A rescue robot keeps each battery in a plastic tub inside its track. We need the cover that closes the tub.

- The tub's outline is 194 x 104 mm, with 3 mm corners.
- Four round stops with M4 threads stand at 87 mm and 41 mm either side of its centre. The cover seats on them.
- A 2 mm foam gasket is glued to the cover's inside and seals the rim.
- The cover holds in a 1.25 kg pack, which foam behind it pushes outward.
- Moving cleats pass 5.5 mm outside the stops. Cover and screw heads must stay within that.
- It comes off between runs, with hand tools.
- Dust and splinters outside; four covers a year.

The passing cleats decide the thickness. A 2 mm sheet and a 2.2 mm button head make 4.2 mm, so 1.3 mm stays free. With 3 mm sheet only 0.3 mm would be left.

The cover is a flat blank of 5052 sheet, laser-cut, with its edges broken, and painted. It has no folded rim, because the stops set its height and the gasket does the sealing. That also lets it lie either way round.

It has the tub's own outline, 194 x 104 mm with 3 mm corners, so that nothing catches on splinters and the gasket is backed right to the edge. Four 4.5 mm holes give the M4 screws some play over the threads. Four screws near the corners are quick to undo and hold the pack against its foam.

The model, in build123d:

```python
"""Battery lid."""

from functools import cache
from build123d import *

SHEET_T = 2
BOX_L = 194
BOX_H = 104
LID_BOLTS = [(x, z) for x in (-87, 87) for z in (-41, 41)]
CLEARANCE = {3: 3.4, 4: 4.5, 5: 5.5, 6: 6.6, 8: 9}
CUT = Mode.SUBTRACT


def lid_sheet(thickness, hole_d):
    with BuildPart() as lid:
        with BuildSketch():
            RectangleRounded(BOX_L, BOX_H, 3)
            with Locations(*LID_BOLTS):
                Circle(hole_d / 2, mode=CUT)
        extrude(amount=thickness)
    return lid.part


@cache
def make_battery_lid():
    return lid_sheet(SHEET_T, CLEARANCE[4])


result = make_battery_lid()
```
